- Lid on the rear of a spring housing on a robot.
- Datum: the housing's axis and its flat, machined rear face, which is aluminium and can be tapped.
- To be covered: a central opening of 130 mm, and two M16 service threads 100 mm above and below the axis.
- To be left free: four screws in 20 mm counterbores, 133 mm to each side and 84 mm up and down.
- A moving rod end comes to within 15 mm of the face from inside.
- The springs do not bear on this part. It keeps out fingers and dirt, and comes off when the springs are serviced.
- Quantity: 300 a year.

Nothing presses on this lid, so a plain laser-cut disc does the job. I make it of 6 mm S235, powder-coated.

The diameter follows from what it covers and what it must leave free. The service threads reach out to a radius of 108 mm. The nearest edge of the counterbores is at 147 mm. A disc of 286 mm, 143 mm in radius, covers the first and stays 4 mm clear of the second, so lid and housing screws can be undone separately.

Four 9 mm holes for M8 screws sit 90 mm to each side and 85 mm up and down. That places them outside the service threads, with almost 15 mm of metal to the rim. The inside is flat and leaves the rod end its 15 mm.

CAD program (CadQuery, mm):

```python
"""End plate. The housing's axis is z, x points up, and the side on z = 0 lies on the housing's rear face."""

import cadquery as cq

CLEAR = {3: 3.4, 4: 4.5, 5: 5.5, 6: 6.6, 8: 9, 10: 11, 12: 13.5, 16: 17.5, 20: 22, 24: 26}
END_PLATE, END_PLATE_T, END_SCREWS = 286, 6, (180, 170)


def corners(w, h):
    return [(-w / 2, -h / 2), (w / 2, -h / 2), (w / 2, h / 2), (-w / 2, h / 2)]


plate = (
    cq.Workplane("XY")
    .circle(END_PLATE / 2)
    .pushPoints(corners(*END_SCREWS[::-1]))
    .circle(CLEAR[8] / 2)
    .extrude(END_PLATE_T)
)

result = plate
```
